When a coin cell is pressed shut, its cap bears on a sprung steel ejector that touches the same metal cup as the can, so a pad between cap and ejector must keep the two poles apart. The pad moves up to 3 mm inside the cup's 17.5 mm bore and passes on at most 126 N; its back lies on the ejector's 17.4 mm foot, which has a 0.5 mm edge chamfer and a central knurled spigot 10.09 mm across and 5 mm long, and its front must stand 7.5 mm from that foot to meet a cap 16.5 mm across. Organic electrolyte and ethanol wet it, and 300 are needed a year.

PTFE insulates and is not attacked by electrolyte or ethanol. At 300 a year a mould would not pay for such a simple disc, so I turn it from rod.

It is 17 mm across, which leaves 0.25 mm all round in the cup's bore. A 0.5 mm chamfer reduces the front to 16 mm, so it presses within the 16.5 mm cap.

The hole is 10 mm, 0.09 mm tighter than the spigot, because soft PTFE needs more squeeze than metal to hold. The spigot's knurl keeps its grip as the PTFE creeps. It is 5.5 mm deep: the spigot ends 0.5 mm short of its floor, and 2 mm of PTFE remains between hole and cap.

The push therefore goes through the ring round the hole. From 10.6 to 16 mm that is 113 mm², and 126 N / 113 mm² = 1.1 MPa, a low pressure for PTFE.

The part in FreeCAD (millimetres):

```python
"""Insulating pad. Keeps the ejector from shorting the cell's cap to its can.

The origin is the middle of its front, which meets the cap; its back, with the hole, is at the top.
"""

import FreeCAD as App
import Part
from FreeCAD import Vector

DOWN = Vector(0, 0, -1)
EDGE = 0.5  # chamfer
FINE_EDGE = 0.3
MOUTH = 2 * FINE_EDGE  # the hole is countersunk this much over its size
PAD_D = 17
PAD_T = 7.5
PAD_HOLE_D = 10
PAD_HOLE_DEPTH = 5.5


def countersink(shape, at, way, d):
    """Cuts a cone of 90 degrees."""
    return shape.cut(Part.makeCone(d / 2, 0, d / 2, at, way))


def rims(shape, d):
    """The round edges of diameter d."""
    return [
        edge
        for edge in shape.Edges
        if isinstance(edge.Curve, Part.Circle) and abs(2 * edge.Curve.Radius - d) < 1e-3
    ]


top = Vector(0, 0, PAD_T)
pad = Part.makeCylinder(PAD_D / 2, PAD_T)
pad = pad.cut(Part.makeCylinder(PAD_HOLE_D / 2, PAD_HOLE_DEPTH, top, DOWN))
pad = countersink(pad, top, DOWN, PAD_HOLE_D + MOUTH)
pad = pad.makeChamfer(EDGE, rims(pad, PAD_D))

result = pad
Part.show(result)
```
